When a table leaf is raised, the knee of its folding strut snaps past straight and must stop dead at a set angle. A small projection on one arm does this by meeting the edge of the other.

- It stands on a flat steel arm 2.5 mm thick, 16 mm behind the knee pivot.
- The other arm, also 2.5 mm thick, swings 0.3 mm in front of that face. At the stop, its edge is 2 mm from the projection's centre.
- A spring crosses 5.3 mm in front of the face and must stay clear.
- The force at the stop is 46 N with the leaf loaded, and the arm arrives with a snap.
- 800 are needed a year. There are no press tools to raise a lug from the sheet.

With no press tool to form a lug, the stop is a separate turned stud. A round one needs no aligning, and a 4 mm diameter puts its side exactly 2 mm from the centre, where the other arm must stop.

It stands 4 mm high. The other arm occupies the space from 0.3 to 2.8 mm, so its whole edge bears on the stud, and 1.3 mm remains under the spring. No head is needed, since nothing pulls along the stud.

The 3 mm tail is peened flush into a countersink behind the arm, and the shoulder seats on the front. The contact is centred 1.55 mm up, so the tail sees 46 x 1.55 / 2.65 = 27 MPa, which leaves room for the snap. Soft C10C steel suits the peening, and zinc plating matches the arms.

The part in FreeCAD (millimetres):

```python
"""Stop stud."""

import FreeCAD as App
import Part
from FreeCAD import Vector

SHEET = 2.5
STUD = 4
STUD_TAIL = 3
STUD_SINK = 4.5
STOP_HEIGHT = 4

r, tail, sink = STUD / 2, STUD_TAIL / 2, STUD_SINK / 2

head = Part.makeCone(sink, tail, sink - tail, Vector(0, 0, -SHEET))
shank = Part.makeCylinder(tail, SHEET - (sink - tail), Vector(0, 0, sink - tail - SHEET))
stop = Part.makeCylinder(r, STOP_HEIGHT)

result = head.fuse(shank).fuse(stop)
Part.show(result)
```
